- The turning rim of a dial indicator. The user turns it by hand to set zero; it carries the crystal and the dial.
- Datum: front face of the case's flange, on the dial axis.
- Runs on a case spigot 37.8 mm across and 2.0 high. A greased O-ring, 1 mm cord, sits there in a groove with a 36.5 mm floor, 1.2 wide, centred 1.0 above the datum. It must hold the bezel, give friction, and let it be prised off for service.
- Crystal: 37.7 across, 1 thick, rear face at 3.1. A plastic ring, 38.0 across, is pressed in behind it from 2.1 to 3.1.
- Two limit pointers, sprung rings 0.3 thick and 38.4 across, turn in front of the crystal. Three pads on each, 39.4 across when free, press outward to hold it where it is set.
- A lock lever presses inward on the rim at 20.5 mm radius, up to 2.0 above the datum.
- Dial ticks reach 16.2 mm radius and must be seen.
- 10,000 a year, oily hands.

It is turned from 6061 aluminium tube and anodised black. The 37.9 mm bore runs on the spigot with 0.05 mm a side.

A groove 38.25 mm across faces the O-ring. It squeezes the cord to 0.875 mm, about 12%, for friction. Its rear side is a ramp and the mouth is flared to 38.5, so the bezel pushes on and prises off over the ring at 30% squeeze.

The crystal rests against a 0.4 mm ledge around a 36.4 mm window, well outside the ticks. In front of it a groove 38.6 across and 0.65 wide takes both pointer rings. A lip 0.55 thick covers them by 1 mm.

The outside is 41 mm, as the lock needs, with 139 hobbed flutes for oily fingers. They are 0.33 mm deep and leave 0.87 mm of wall behind the pointer groove. The front edge slopes in to 38.6 mm.

The part in CadQuery (millimetres):

```python
"""Bezel, front up. The brief's datum, the front face of the flange, is at z = 8."""

import math
import cadquery as cq

EDGE = 0.2


def toward(radius, angle, origin=(0, 0)):
    return origin[0] + radius * math.cos(math.radians(angle)), origin[1] + radius * math.sin(math.radians(angle))


BEZEL_D, BEZEL_CROWN_D, WINDOW_D = 41, 38.6, 36.4
BEZEL_BOTTOM, BEZEL_SHOULDER, BEZEL_TOP = 8.1, 13.1, 13.7
BEZEL_BORE, BEZEL_MOUTH, BEZEL_LEAD = 37.9, 38.5, 0.45
RETAINER_Z = 9
GROOVE_W = 1.2
BEZEL_GROOVE_D, BEZEL_GROOVE_Z, RAMP = 38.25, 8.9, 0.3
GROOVE_TOP = RETAINER_Z + GROOVE_W / 2
CRYSTAL_Z = 11.1
CRYSTAL_T = 1
POINTER_Z = 12.5
POINTER_GROOVE_D = 38.6
POINTER_GROOVE_W = 0.65
MODULE = 0.3
PRESSURE_ANGLE = 20
BACKLASH = 0.015
BEZEL_KNURL = (139, -1)
BEZEL_INSIDE = [
    (WINDOW_D / 2, BEZEL_TOP),
    (WINDOW_D / 2, POINTER_Z + POINTER_GROOVE_W),
    (POINTER_GROOVE_D / 2, POINTER_Z + POINTER_GROOVE_W),
    (POINTER_GROOVE_D / 2, POINTER_Z),
    (WINDOW_D / 2, POINTER_Z),
    (WINDOW_D / 2, CRYSTAL_Z + CRYSTAL_T),
    (BEZEL_BORE / 2, CRYSTAL_Z + CRYSTAL_T),
    (BEZEL_BORE / 2, GROOVE_TOP),
    (BEZEL_GROOVE_D / 2, GROOVE_TOP),
    (BEZEL_GROOVE_D / 2, BEZEL_GROOVE_Z),
    (BEZEL_BORE / 2, BEZEL_GROOVE_Z - RAMP),
    (BEZEL_BORE / 2, BEZEL_BOTTOM + BEZEL_LEAD),
    (BEZEL_MOUTH / 2, BEZEL_BOTTOM),
]
BEZEL_OUTSIDE = [(BEZEL_D / 2 - EDGE, BEZEL_BOTTOM), (BEZEL_D / 2, BEZEL_BOTTOM + EDGE), (BEZEL_D / 2, BEZEL_SHOULDER), (BEZEL_CROWN_D / 2, BEZEL_TOP)]


def tooth_gaps(teeth, shift, height):
    """The involute gaps that the hob leaves, with a tooth on +x."""
    alpha = math.radians(PRESSURE_ANGLE)
    pitch = MODULE * teeth / 2
    base, root, tip = pitch * math.cos(alpha), pitch + MODULE * (shift - 1.25), pitch + MODULE * (shift + 1)
    middle = (root + tip) / 2

    def flank(radius, side):
        lean = math.acos(base / radius)
        half_tooth = (math.pi / 2 + 2 * shift * math.tan(alpha) - BACKLASH / MODULE) / teeth + math.tan(alpha) - alpha - math.tan(lean) + lean
        return toward(radius, side * (180 / teeth - math.degrees(half_tooth)))

    gap = (
        cq.Workplane("XY")
        .moveTo(*flank(root, -1))
        .threePointArc(flank(middle, -1), flank(tip, -1))
        .lineTo(tip + MODULE, 0)
        .lineTo(*flank(tip, 1))
        .threePointArc(flank(middle, 1), flank(root, 1))
        .close()
        .extrude(height)
        .val()
    )
    return cq.Workplane("XY").polarArray(0, 180 / teeth, 360, teeth).eachpoint(lambda loc: gap.moved(loc))


bezel = (
    cq.Workplane("XZ")
    .polyline(BEZEL_OUTSIDE + BEZEL_INSIDE)
    .close()
    .revolve(360, (0, 0, 0), (0, 1, 0))
    .cut(tooth_gaps(*BEZEL_KNURL, BEZEL_TOP))
)

result = bezel
```
